Between a welding robot's tool flange and its torch bracket we need a part that blocks the welding current yet holds the torch true. Distances run forward from the flange's face. The flange has a 40 mm face with a 20 H7 recess, 5 deep, four M5 threads on a 31.5 circle at 45°, and a 5 mm pin hole on the same circle, at the top. The bracket is 10 thick and 40 wide, with a 16 mm centre bore. Its screws already run in insulating bushes there. A glass-epoxy pin, 5 mm across and 16 long, sits 6 mm in the flange and must still enter the bracket by 5. The load is up to 6 kg, centred 100 mm out, close to the arc's heat. We need 300 a year.

The pin settles the thickness: 16 − 6 − 5 leaves 5 mm. The part is clamped hard by four screws beside a hot torch, where a soft plastic would creep and let the torch wander. Phenolic laminate stays stiff, doesn't melt and turns well from rod or sheet.

A spigot on each side centres the torch: 20 across into the flange, 16 into the bracket, both 4 long and 0.02 under size. Flange and bracket therefore line up through this one piece, turned true.

The disc is 46 across, 3 mm beyond the flange's face all round. Round its rim, a film of dust has to bridge at least 3 + 5 = 8 mm. The screws pass through plain 5.5 mm holes. They share the flange's potential, and the bushes part them from the bracket. A 5 mm hole lets the pin through.

CAD program (OpenSCAD, mm):

```openscad
// Insulating disc. x runs forward from the wrist centre, which lies 86 behind the flange's face; z points up, toward the pin. The holder is the torch bracket.

$fn = 96;
eps = 0.01;

FLANGE_X = 86;  // wrist centre to the tool face
SLIP = 0.02;  // play of a pilot in its H7 bore, taken off the pilot
CLEARANCE = 5.5;  // M5

TOOL_CENTRE_D = 20;
TOOL_PCD = 31.5;
DISC_D = 46;
DISC_T = 5;
DISC_SPIGOT_D = 16;
DISC_SPIGOT_L = 4;
HOLDER_X = FLANGE_X + DISC_T;
TOOL_PIN_D = 5;
SPIGOT_CHAMFER = 0.5;

// The flange's side and the holder's, each from its spigot's end to the rim.
function disc_profile(r, x, way) = [
    [r - SPIGOT_CHAMFER, x + way * DISC_SPIGOT_L],
    [r, x + way * (DISC_SPIGOT_L - SPIGOT_CHAMFER)],
    [r, x],
    [DISC_D / 2, x]
];

back = disc_profile((TOOL_CENTRE_D - SLIP) / 2, FLANGE_X, -1);
front = disc_profile((DISC_SPIGOT_D - SLIP) / 2, HOLDER_X, 1);

module blank() {
    rotate([0, 90, 0])
        rotate_extrude()
            polygon(concat(
                [[0, back[0][1]]],
                back,
                [for (i = [3:-1:0]) front[i]],
                [[0, front[0][1]]]
            ));
}

// A hole through the disc on the pitch circle, turned about x from the top.
module hole(d, angle = 0) {
    rotate([angle, 0, 0])
        translate([FLANGE_X - eps, 0, TOOL_PCD / 2])
            rotate([0, 90, 0])
                cylinder(d = d, h = DISC_T + 2 * eps);
}

difference() {
    blank();
    for (angle = [45:90:315])
        hole(CLEARANCE, angle);
    hole(TOOL_PIN_D);
}
```
